This frame sits on a heat sink round the heated block of a thermal cycler. It presses down a seal and keeps six sprung lifters captive. Datum: block centre, on the sink's top face.

- Block: body 110 x 74 mm; flange 118 x 81 mm, its top 5.7 mm up. The foam seal on the flange must be pressed to 1.0 mm.
- Lifters at x = ±63, y = 0 and ±22: 4 mm stems above 6.5 mm collars. Raised, the collars' tops must stop 6.7 mm up. Each pushes with 6 N.
- Module leads, 6.5 mm wide, leave toward +y at x = ±18 and ±45, and sensor leads within x = ±4.5. All lie below 4 mm.
- The sink has 3.4 mm holes at (±31.5, ±47) for M3 screws from below, reaching 8 mm up.
- Room: 150 mm in x, y up to 54, 9 mm high under a descending tray.
- The block reaches 100 °C, the sink stays near room temperature. Wiped with 70% ethanol.
- 400 a year.

Seal and lifters both need a stop 6.7 mm above the sink: 5.7 + 1.0 mm for the seal, and the collars' tops. One flat face does both. It is the floor of a 135 x 81.4 mm pocket, milled from the underside, and leaves a lip 1.8 mm thick. The total of 8.5 mm stays 0.5 mm under the tray.

The frame bridges a block at up to 100 °C and a cool sink, so metal would leak heat between them. PEI conducts little and is still stiff at that temperature. For 400 a year I mill it from plate.

The window is 110.6 x 74.6 mm, 0.3 mm clear of the block all round. The 4.2 mm holes let the lifter stems through but hold their collars.

Outside it is 148 x 104 mm. The long sides are 11.3 mm wide and take the M3 threads. Channels 5 mm high cross the rear side for the leads, 8 mm wide for each module and 11 mm for the sensors.

The model, in build123d:

```python
"""Retainer."""

from build123d import *

def grid(xs, ys):
    return [(x, y) for x in xs for y in ys]


def corners(w, h, at=(0, 0)):
    return grid((at[0] - w / 2, at[0] + w / 2), (at[1] - h / 2, at[1] + h / 2))


def row(count, pitch, middle=0):
    return [middle + (i - (count - 1) / 2) * pitch for i in range(count)]


BOSS = (110, 74)
BLOCK_FLANGE = (118, 81)
FIN_PITCH = 10.5
PELTIER_X = (-45, -18, 18, 45)
RETAINER = (148, 104)
RETAINER_H = 8.5
LIP = 1.8
LIFTERS = grid((-63, 63), row(3, 22))
RETAINER_HOLES = corners(6 * FIN_PITCH, 94)
CUT = Mode.SUBTRACT
HERE = [(0, 0)]


def pad(size, z0, z1, r=0, at=HERE, mode=Mode.ADD):
    """A rectangle with corner radius r, extruded from z0 to z1."""
    with BuildSketch(Plane.XY.offset(z0)) as outline:
        with Locations(*at):
            RectangleRounded(*size[:2], r) if r else Rectangle(*size[:2])
    extrude(outline.sketch, z1 - z0, mode=mode)


def holes(d, points=HERE):
    with Locations(*points):
        Hole(d / 2)


with BuildPart() as p:
    pad(RETAINER, 0, RETAINER_H, 6)
    pad((135, BLOCK_FLANGE[1] + 0.4), 0, RETAINER_H - LIP, 3.5, mode=CUT)
    pad((BOSS[0] + 0.6, BOSS[1] + 0.6), 0, RETAINER_H, 3.3, mode=CUT)
    pad((8, 20), 0, 5, at=grid(PELTIER_X, [46]), mode=CUT)  # ways for the leads
    pad((11, 20), 0, 5, at=[(0, 46)], mode=CUT)
    holes(4.2, LIFTERS)
    holes(3, RETAINER_HOLES)

result = p.part
```
